A constant-force spring pulls down a hand-lifted slide. Its coil needs a drum to turn on.

- The spring is three stainless strips together, 22 mm wide, pulling 47 N. Its free coil is 42 mm inside and needs a drum 10 to 20 % larger. On the drum the coil is about 3.5 mm thick.
- The axle is a fixed steel shoulder screw, 5.97 mm in diameter and 25 mm long between its 10 mm head and a washer. A bracket stands 1 mm behind the washer's face.
- The strips run between 0.5 and 22.5 mm from the washer.
- Room round the axle: 33 mm radius.
- 25,000 lifts of up to 330 mm, dry, without oiling.
- The coil must slip on from one end.
- Make 800 a year.

Acetal runs dry on steel, so the drum is its own bearing. The pressure is only 47 N / (6 × 24.6 mm) = 0.3 MPa, and a ball bearing would add cost for a part that makes about two turns per lift.

The drum is 48 mm across, 14 % more than the spring's free coil, so the strips grip it. A single flange, 57 mm across and 2 mm thick, guards the side away from the bracket and stands 1 mm above the 55 mm coil. The other end is open with a small chamfer, so the coil slips on there. The bracket then keeps it from wandering off.

The length is 24.6 mm on a 25 mm shoulder, which leaves 0.4 mm of end play. The bore is 6.1 mm, for a free fit on the screw. At 800 a year it is turned from bar, with no mould to pay for.

CAD program (CadQuery, mm):

```python
"""Spring drum. z runs along the axle toward the screw's head; z = 0 is the middle of the strips' width, 11.5 from the washer's face."""

import cadquery as cq

DRUM_D = 48
COIL_D = 55
TAPE_W = 22
DRUM_BACK = TAPE_W / 2 + 0.5
DRUM_SHOULDER = 25


def turned(profile):
    """A section of (diameter, z) points, turned about z."""
    return cq.Workplane("XZ").polyline([(d / 2, z) for d, z in profile]).close().revolve(360, (0, 0), (0, 1))


back, rim, front = 0.2 - DRUM_BACK, TAPE_W / 2 + 0.3, DRUM_SHOULDER - DRUM_BACK - 0.2
drum = turned([(6.1, back), (DRUM_D - 1, back), (DRUM_D, back + 0.5), (DRUM_D, rim), (COIL_D + 2, rim), (COIL_D + 2, front), (6.1, front)])

result = drum
```
